Inside the column of a machine tool, an 08B roller chain links a 145 kg head to its counterweight. It rises from the head, turns through 90° over this wheel and runs level to a hand-driven sprocket behind. Taking the wheel's axis as datum, the chain must rise 30.5 mm in front of it and leave 30.5 mm above it; the wheel turns on a fixed 16 mm pin with a plain bush of 16 x 20 x 30 mm, in a slot 32 mm wide. It moves slowly, by hand, with little care for years, and 120 are needed a year.

A pitch radius of 30.5 mm with 12.7 mm chain means 15 teeth: 12.7 / (2 sin 12°) = 30.5. The chain pulls 1,420 N on each side, so the pin carries 1,420 x 1.41 = 2,000 N. On the bush that is 2,000 / (16 x 30) = 4.2 N/mm², modest for slow turning.

C45 steel is turned in one piece with its hub, and the tooth gaps are milled. The teeth are 7.2 mm wide and taper toward their tips, so that the chain's plates find their way on.

The hub is 40 mm in diameter and 31.6 mm long. It holds the whole bush and leaves 0.4 mm in the slot, so the slot's walls keep the wheel in line and no collars are needed. The 20 mm bore is chamfered at both ends for pressing in the bush.

The model, in OpenSCAD:

```openscad
// Idler sprocket.

$fn = 180;

CHAIN_PITCH = 12.7;
CHAIN_ROLLER = 8.51;
SPROCKET_TEETH = 15;
SPROCKET_R = CHAIN_PITCH / 2 / sin(180 / SPROCKET_TEETH);
TOOTH_HALF = 3.6;
SPROCKET_HALF = 15.8;
IDLER_BUSH = [16, 20, 30];

function polar(r, a) = [r * cos(a), r * sin(a)];

function below(spot) = [spot[0], -spot[1]];

// Corners of the upper half, and of their mirror image.
function mirrored(half) =
    concat(half, [for (i = [len(half) - 1 : -1 : 0]) below(half[i])]);

module sprocket_blank(bore_d) {
    tip = SPROCKET_R + 0.4 * CHAIN_ROLLER;
    bore_r = bore_d / 2;
    hub_r = 20;
    bore_chamfer = 0.5;
    hub_chamfer = 1;
    hub_fillet = 1;

    rotate_extrude()
        polygon(mirrored(concat(
            [
                [bore_r, SPROCKET_HALF - bore_chamfer],
                [bore_r + bore_chamfer, SPROCKET_HALF],
                [hub_r - hub_chamfer, SPROCKET_HALF],
                [hub_r, SPROCKET_HALF - hub_chamfer]
            ],
            [for (a = [180 : 7.5 : 270])
                [hub_r + hub_fillet, TOOTH_HALF + hub_fillet] + polar(hub_fillet, a)],
            [
                [tip - 5, TOOTH_HALF],
                [tip, TOOTH_HALF - 1.3]
            ]
        )));
}

// ISO 606: a seat for the roller, and flanks that curve away from it.
module tooth_gaps() {
    seat = 0.505 * CHAIN_ROLLER + 0.05;
    flank = 0.12 * CHAIN_ROLLER * (SPROCKET_TEETH + 2);
    half_angle = 65 - 45 / SPROCKET_TEETH;
    way = polar(1, 180 - half_angle);
    steps = 16;

    lip = [for (turn = [28 : -2 : 2])
        way * (seat + flank) + polar(flank, turn - half_angle)];
    roller_seat = [for (i = [0 : steps - 1])
        polar(seat, 180 - half_angle * (1 - i / steps))];

    for (k = [0 : SPROCKET_TEETH - 1])
        rotate(360 * k / SPROCKET_TEETH)
            translate([SPROCKET_R, 0])
                polygon(concat(
                    mirrored(concat(lip, roller_seat, [[-seat, 0]]))
                ));
}

bore_d = IDLER_BUSH[1];

// chain 08B
difference() {
    sprocket_blank(bore_d);
    linear_extrude(height = 2 * (TOOTH_HALF + 1), center = true)
        tooth_gaps();
}
```
